A table leg is bolted to its cabinet by the customer, from below. This part sits inside each corner of the cabinet and receives two of the bolts.

Datum: the corner where the inner faces of the long wall and the end wall meet, on top of the floor. Two M8 bolts come up through 10 mm holes in the floor, 25 mm from the long wall and 19 and 79 mm from the end wall. They reach 16 mm above the floor. Another inner wall stands 51 mm from the long wall. A flat block is glued on top of this part, so nothing may stand proud, and nobody can hold a nut from above.

When the table is shoved, each bolt pulls down with 1 kN. The joint may be undone and remade when people move house. Four per table, 20,000 a year.

Since nobody can reach a nut from above, the threads must be captive. I use bought pronged M8 nuts, driven in from the top so that the bolts pull them tighter.

The body is 18 mm plywood, whose crossed plies resist splitting as the prongs go in. Under the nut's 22 mm flange, outside its 10 mm hole, there is 302 mm² of wood, so 1 kN gives 3.3 MPa.

Each flange is 1.5 mm thick and sits in a 23 mm recess 1.9 mm deep, which keeps the top flat for the block. The nut's 11 mm barrel then ends 5 mm above the floor, and a bolt reaching 16 mm engages 11 mm of its thread.

At 98 x 50 mm the cleat touches both outer walls, so it can be glued to them as well as to the floor, and it clears the inner wall by 1 mm. It is sawn, then routed from one face.

CAD program (FreeCAD, mm):

```python
"""Leg cleat, top up. The origin is the middle of its underside, on the floor, 49 mm from the end wall (along x) and 25 mm from the long wall (along y)."""

import FreeCAD as App
import Part
from FreeCAD import Vector

LENGTH = 1213
OVERHANG = 3
BODY_L = LENGTH - 2 * OVERHANG
APRON_T = 15
INNER_L = BODY_L - 2 * APRON_T
FIT = 0.4
CLEAT_W, CLEAT_T, BOLT_ROWS = 50, 18, (-30, 30)  # two rows of bolts, either side of the leg's middle
LEG_T = 128
NUT_D = 10
NUT_FLANGE_D = 22
NUT_FLANGE_T = 1.5
LEG_X = (BODY_L - LEG_T) / 2
CLEAT_L = INNER_L - 2 * LEG_X

result = Part.makeBox(CLEAT_L, CLEAT_W, CLEAT_T, Vector(-CLEAT_L / 2, -CLEAT_W / 2, 0))
for x in BOLT_ROWS:
    bore = Part.makeCylinder(NUT_D / 2, CLEAT_T + 2, Vector(x, 0, -1))
    recess = Part.makeCylinder((NUT_FLANGE_D + 1) / 2, NUT_FLANGE_T + FIT + 1, Vector(x, 0, CLEAT_T - NUT_FLANGE_T - FIT))
    result = result.cut(bore).cut(recess)

Part.show(result)
```
